- Under a thin cabinet roof, this part leads the load of a hinge post into the thick base plate of a vacuum chamber.
- Datum: post axis and underside of the roof; x toward the chamber, mm.
- The roof is 1.5 sheet. Above it the post stands on a foot 50 across.
- The post's M16 thread reaches 18.5 below the datum, and must also take an 8 high nut and a 0.8 earth tag.
- The base plate, on top of the roof, has M5 threads at x 50 and 77.
- A manifold flange begins at x 99. An earth stud's hole, 12 wide, is centred at (65, -31).
- Worst load: a push on the open lid gives 33 N m at the post, tilting it along x.
- Dry air inside the cabinet; 200 a year.

The roof sheet can't hold 33 N m, so I let this bar take all of it. It is 40 × 8 mm flat steel. At the post's hole 23.5 mm of width remains, a section of 23.5 × 8²/6 = 251 mm³, and the stress is 131 MPa. S235 allows 235. At 5 mm thick it would reach 340 MPa and bend. With 8 mm the post's thread still has room for tag and nut.

The two M5 screws, 27 mm apart, take the moment as a couple of about 1.2 kN.

The bar runs from 22 mm behind the post, where it backs the rear of the foot, to x 85, short of the manifold. Its 20 mm half width stays 5 mm clear of the earth stud's hole.

Bright flat bar is sold in this section, so the piece is only sawn and drilled: 16.5 mm for the post and 5.5 mm for the screws.

The part in FreeCAD (millimetres):

```python
"""Post stay. z = 0 is the bar's underside, 8 below the underside of the roof; z points up."""

import FreeCAD as App
import Part
from FreeCAD import Vector

SETTING_PLAY = 0.5
POST_THREAD = 16
STAY_W, STAY_T, STAY_FROM, STAY_TO, STAY_SCREWS = 40, 8, -22, 85, (50, 77)  # from the post
POST_HOLE = POST_THREAD + SETTING_PLAY
CLEAR = {2.5: 2.9, 3: 3.4, 4: 4.5, 5: 5.5}

stay = Part.makeBox(STAY_TO - STAY_FROM, STAY_W, STAY_T, Vector(STAY_FROM, -STAY_W / 2, 0))
stay = stay.cut(Part.makeCylinder(POST_HOLE / 2, STAY_T))
for x in STAY_SCREWS:
    stay = stay.cut(Part.makeCylinder(CLEAR[5] / 2, STAY_T, Vector(x, 0, 0)))

result = stay
Part.show(result)
```
